- Driven wheel of the first reduction in a truck's traction gearbox, on a vertical shaft in an oil bath.
- Meshes with a hardened motor pinion: module 2, 17 teeth, 20° pressure angle, 20 wide, 76 mm away. The pinion runs at 2,800 rpm.
- Datum: upper end of the shaft bearing's inner ring. The pinion's teeth stand from 5.75 to 25.75 above it.
- Shaft seat 20 mm, ending 23.75 above the datum, with a key 6 wide that needs 2.8 mm in the hub. A 28 mm shaft nut above draws everything down on the ring.
- Screw heads at 37 mm radius reach 5.2 above the datum.
- The chamber's wall has a radius of 64 mm.
- Worst torque 42 N m, when the motor's brake closes. 100 a year.

A 76 mm centre distance at module 2 means 76 teeth in all, so this wheel has 59 and reduces 3.47:1. Its tip radius is 61 mm, 3 mm inside the chamber.

At 42 N m the teeth carry 42 / 0.059 = 710 N. That bends them little, but the contact against the small pinion is hard and repeats endlessly. I therefore use 16MnCr5, hobbed, case hardened and ground.

The rim is 18 mm wide, 1 mm inside the pinion at each face, so small height errors never shorten the mesh. A 30 mm hub reaches 6.75 mm down to the bearing ring. That lifts the rim 1.5 mm over the screw heads.

The wheel's top then lies 24.75 mm above the ring, 1 mm past the end of the shaft's seat, so the nut clamps the wheel and not the shaft. The keyway is 0.05 mm wider than the key. The web stays solid: at this size lightening holes would only add work.

CAD program (CadQuery, mm):

```python
"""Spur wheel, drawn upright: z = 0 is the rim's lower face, 6.75 above the end of the bearing's inner ring."""

import math
import cadquery as cq

SPUR_M = 2
SPUR_TEETH = 59
BACKLASH = 0.15
PINION_BEARING = (20, 47, 15.25, 14, 12)
PINION_CUP_ZS = (201.25, 232)
SPUR_Z = 254
SPUR_W = 18
SPUR_HUB_Z = PINION_CUP_ZS[1] + PINION_BEARING[2]
KEY_PLAY = 0.05  # keyways in hubs are D10
KEYS = {14: (5, 16, 3, 2.3), 20: (6, 14, 3.5, 2.8), 30: (8, 36, 4, 3.3)}  # DIN 6885 by shaft: width, length, depth in shaft and in hub


def keyway(d, height):
    width, _, _, depth = KEYS[d]
    return cq.Workplane("XY").box(d / 2 + depth, width + KEY_PLAY, height, centered=(False, True, True))


def teeth(module, count):
    """A 20 degree involute wheel with a tooth on +x."""
    pitch = module * count / 2
    base, tip, root = pitch * math.cos(math.radians(20)), pitch + module, pitch - 1.25 * module
    middle = (root + tip) / 2

    def involute(r):
        angle = math.acos(min(1, base / r))
        return math.tan(angle) - angle

    def point(tooth, side, r):
        angle = 2 * math.pi * tooth / count + side * ((math.pi * module / 2 - BACKLASH) / 2 / pitch + involute(pitch) - involute(r))
        return r * math.cos(angle), r * math.sin(angle)

    profile = cq.Workplane("XY").moveTo(*point(0, -1, root))
    for k in range(count):
        if k > 0:
            profile = profile.lineTo(*point(k, -1, root))
        profile = (
            profile.threePointArc(point(k, -1, middle), point(k, -1, tip))
            .lineTo(*point(k, 1, tip))
            .threePointArc(point(k, 1, middle), point(k, 1, root))
        )
    return profile.close()


hub = cq.Workplane("XY").circle(30 / 2).extrude(-(SPUR_Z - SPUR_HUB_Z))
bore = cq.Workplane("XY").circle(PINION_BEARING[0] / 2).extrude(2 * SPUR_W, both=True)

wheel = (
    teeth(SPUR_M, SPUR_TEETH)
    .extrude(SPUR_W)
    .union(hub)
    .cut(bore)
    .cut(keyway(PINION_BEARING[0], 4 * SPUR_W))
)

result = wheel
```
